A scanning radar stands on a drone's plastic deck and gives off 12 W. The part between them has to hold the radar and get rid of that heat.

Datum in mm: the radar's axis on the deck, nose toward -y.
- Deck: M3 threads at (±36,-28) and (±36,34), screwed from above.
- Radar: flat aluminium floor ⌀71.4 on top, with M3 bolts from below at (0,±11). Radar and its cover weigh under 0.3 kg.
- The radar's lead comes up through the centre in a rubber grommet, whose ⌀12 collar stands 3 above the deck. No rain may get in there.
- The radar goes onto this part on the bench, before both go onto the deck.
- Outdoors in rotor wash, -20 to 50 °C.
- 50 a year.

Heat has to leave through this part, since the deck below is plastic. I mill it from a block of 6061 aluminium, 22 mm high, because 50 a year don't justify a casting die.

Ten lanes 4 mm wide, at 6 mm pitch, leave 2 mm fins on a 3 mm plate. Their sides add up to about 0.024 m². At 25 W/m²K in moving air, 12 W then warms them by about 20 K, which is an estimate to be tested. The two middle lanes stop short of the centre, where solid metal carries the bolts and the 10 mm lead hole. The front slopes back at 50°, and a 6 mm post stands at each side.

The bolt heads sit 10 mm deep in the underside, so the base lies flat on the deck. A recess 2.4 mm deep squeezes the grommet's 3 mm collar and seals the lead.

The part in CadQuery (millimetres):

```python
"""Radar base."""

import cadquery as cq

DECK_COLLAR = 3
RADAR_BASE, RADAR_PLATE, FIN_H, FIN_PITCH, FIN_GAP, FIN_SLOPE = (62, -37, 40), 3, 22, 6, 4, 50
FIN_LANES = [((k - 4.5) * FIN_PITCH, y) for k in range(10) for y in ([(-60, -15), (15, 60)] if k in (4, 5) else [(-60, 60)])]
RADAR_FEET = [(s * 36, y) for y in (-28, 34) for s in (1, -1)]
RADAR_BOLTS = [(0, -11), (0, 11)]
RADAR_POST_Y = -15.5
RADAR_POST_D = 6
CABLE_HOLE = 10


def both(size):
    return -size / 2, size / 2


def rounded(x, y, r, height):
    return (
        cq.Workplane("XY")
        .moveTo(sum(x) / 2, sum(y) / 2)
        .rect(x[1] - x[0], y[1] - y[0])
        .extrude(height)
        .edges("|Z")
        .fillet(r)
    )


GROMMET_SEAT_D, GROMMET_SEAT = CABLE_HOLE + 4, 0.8 * DECK_COLLAR     # squeezes the collar of the deck's grommet


def fin_gaps():
    gaps = cq.Workplane("XY", origin=(0, 0, RADAR_PLATE))
    for x, y in FIN_LANES:
        gaps = gaps.moveTo(x, sum(y) / 2).slot2D(y[1] - y[0], FIN_GAP, 90)
    return gaps.extrude(FIN_H)


def radar_block():
    """The block of fins, with a post at each side behind their slope."""
    w, front, back = RADAR_BASE
    posts = cq.Workplane("XY").moveTo(0, RADAR_POST_Y).slot2D(w + RADAR_POST_D, RADAR_POST_D).extrude(FIN_H)
    return (
        rounded(both(w), (front, back), 0.5, FIN_H)
        .union(posts)
        .edges("|Z")
        .filter(lambda e: abs(abs(e.Center().x) - w / 2) < 0.01 and 1 < abs(e.Center().y - RADAR_POST_Y) < RADAR_POST_D)
        .fillet(3.2)
    )


w, front, back = RADAR_BASE
(x, y0), (_, y1) = RADAR_FEET[::2]
foot = (
    rounded(both(w), (front, back), 0.5, RADAR_PLATE)
    .union(rounded(both(2 * x + 10), (y0 - 5, RADAR_POST_Y + RADAR_POST_D), 5, RADAR_PLATE))
    .union(cq.Workplane("XY").moveTo(0, y1).slot2D(2 * x + 10, 10).extrude(RADAR_PLATE))
    .edges("|Z")
    .filter(lambda e: abs(abs(e.Center().x) - w / 2) < 0.01 and front + 2 < e.Center().y < back - 2)
    .fillet(3.2)
)

slope = (
    cq.Workplane("XY")
    .box(100, 60, 40, centered=(True, False, False))
    .rotate((0, 0, 0), (1, 0, 0), FIN_SLOPE)
    .translate((0, front, RADAR_PLATE))
)

result = (
    foot.union(radar_block())
    .cut(slope)
    .cut(fin_gaps())
    .cut(cq.Workplane("XY").pushPoints(RADAR_FEET).circle(3.4 / 2).extrude(RADAR_PLATE))
    .cut(cq.Workplane("XY").pushPoints(RADAR_BOLTS).circle(3.4 / 2).extrude(FIN_H))
    .cut(cq.Workplane("XY").pushPoints(RADAR_BOLTS).circle(6 / 2).extrude(10))
    .cut(cq.Workplane("XY").circle(CABLE_HOLE / 2).extrude(FIN_H))
    .cut(cq.Workplane("XY").circle(GROMMET_SEAT_D / 2).extrude(GROMMET_SEAT))
)
```
